We need the piece that closes each end of a row of terminals on a top-hat rail. Datum: rail centre, top of its lips, z up. The rail is 35 mm over its lips, which are 1 mm thick; its trough is 25 mm wide inside.

The piece carries a flat steel claw, 0.8 mm thick, on the face toward the row. The claw has two 1.4 mm holes at y = ±9.7, z = 13.9, reaches up to z = 16 and out to y = ±11.9, and runs down into the trough, where it bites both sides. The row lies flat on the same face, so nothing may stand proud there.

Because of the claw, the piece can only go on and come off straight. A fitter frees it with a screwdriver 4 mm wide. It may take 8 mm of rail. Indoor cabinet, flame class V-0. 40,000 a year.

A straight push means that neither side can hook on first, so both sides get a sprung leg. Each catch reaches 1.2 mm behind its lip. The legs are about 1.6 mm thick and 14 mm long from root to catch, so snapping on strains them 3 × 1.6 × 1.2 / (2 × 14²) = 1.5%, which polyamide stands. Each leg ends in a hollow toe, 25 mm from the centre, for the screwdriver.

The claw lies in a bed 0.8 mm deep, flush with the face. Two six-sided pegs, 1.6 mm over their corners, crush into its 1.4 mm holes and hold it without screws.

The stop is 6 mm wide and rises 28 mm above the rail. It is injection moulded in PA6 V0 along the rail axis. All its cells open toward the row, behind a 1.2 mm outer wall, so one core forms them and the walls stay even.

The model, in CadQuery:

```python
"""End stop. x = 0 is the open face, which lies on the row."""

import math

import cadquery as cq

DRAFT = 0.6
FRONT, REAR = -1, 1  # the rail's -y side, its +y side
SIDES = (FRONT, REAR)
RECESS = 17.7
LIP_SLOT = 1.2
CATCH_Y = 16.3
CRUSH = 0.1
STOP_W, STOP_H, STOP_WALL = 6, 28, 1.2
CLAW_T = 0.8
CLAW_PEG_D = 1.4
CLAW_PEGS = [(-9.7, 13.9), (9.7, 13.9)]


def both_ways(*points):
    """A symmetric outline from its right half."""
    return [*points, *[(-a, b) for a, b in reversed(points)]]


CATCH = [(18.6, -4.5), (CATCH_Y, -2), (CATCH_Y, -LIP_SLOT)]


def inset(points, distance):
    """The outline with every side moved inward, its corners kept sharp."""
    pairs = list(zip(points, points[1:] + points[:1]))
    turn = math.copysign(1, sum(a * d - b * c for (a, b), (c, d) in pairs))
    normals = []
    for (a, b), (c, d) in pairs:
        length = math.hypot(c - a, d - b)
        normals.append((turn * (b - d) / length, turn * (c - a) / length))
    moved = []
    for i, (y, z) in enumerate(points):
        (a, b), (c, d) = normals[i - 1], normals[i]
        k = distance / (1 + a * c + b * d)
        moved.append((y + k * (a + c), z + k * (b + d)))
    return moved


def prism(points, start, end):
    """A side view drawn along x, narrowing with draft from start to end."""
    narrowed = inset(points, abs(end - start) * math.tan(math.radians(DRAFT)))
    near = [cq.Vector(start, y, z) for y, z in points]
    far = [cq.Vector(end, y, z) for y, z in narrowed]
    walls = [[near[i - 1], near[i], far[i], far[i - 1]] for i in range(len(near))]
    faces = [cq.Face.makeFromWires(cq.Wire.makePolygon(outline, close=True)) for outline in [near, far, *walls]]
    return cq.Workplane(obj=cq.Solid.makeSolid(cq.Shell.makeShell(faces)))


def stop_blank():
    """Both legs spring and have a toe for a screwdriver, since the claw lets the stop go on and off only straight."""
    outline = both_ways((24, -4.5), (25, -3.5), (25, 0.5), (20.6, 0.5), (17.5, 17), (16.5, 17.5), (14, 26.5), (13.7, STOP_H))
    legs = both_ways(*CATCH, (RECESS, -LIP_SLOT), (RECESS, 0), (19.2, 0), (16.8, 12), (15.6, 12), (16.4, 0))
    return prism([*outline, *legs[::-1]], 0, -STOP_W)


cells = [[(7.6, 26.6), (12.5, 26.6), (14.9, 17.4), (7.6, 17.4)], [(0.6, 1.3), (14.4, 1.3), (14.4, 12.2), (0.6, 12.2)],
         [(11.2, 13.4), (16, 13.4), (15.6, 16.2), (11.2, 16.2)], [(0.6, 13.4), (8.6, 13.4), (8.6, 16.2), (0.6, 16.2)]]
cells += [[(21.2, -2.6), (23.8, -2.6), (23.8, 1), (20.7, 1)]]  # the toe's cup
well = both_ways((6.4, 17.4), (6.4, 25), (4.4, 25.4), (4.4, 26.4), (5, 26.8), (5, STOP_H + 1))

stop = stop_blank()
pockets = [well, *[[(side * y, z) for y, z in cell] for cell in cells for side in SIDES]]
for pocket in pockets:
    stop = stop.cut(prism(pocket, 0, STOP_WALL - STOP_W))

# bed of the claw
bed = (
    cq.Workplane("YZ")
    .polyline(both_ways((12.3, -1), (12.3, 16.1)))
    .close()
    .pushPoints(CLAW_PEGS)
    .polygon(6, CLAW_PEG_D + 2 * CRUSH)
    .extrude(-CLAW_T)
)
stop = stop.cut(bed)

# windows in the outer face
windows = (
    cq.Workplane("YZ", origin=(-STOP_W, 0, 0))
    .pushPoints([(-4.7, 21), (4.7, 21)])
    .rect(3, 6.6)
    .extrude(STOP_WALL)
)
holes = (
    cq.Workplane("YZ", origin=(-STOP_W, 0, 0))
    .pushPoints([(-11.5, 21.5), (11.5, 21.5)])
    .circle(1)
    .extrude(STOP_WALL)
)
stop = stop.cut(windows).cut(holes)

result = stop
```
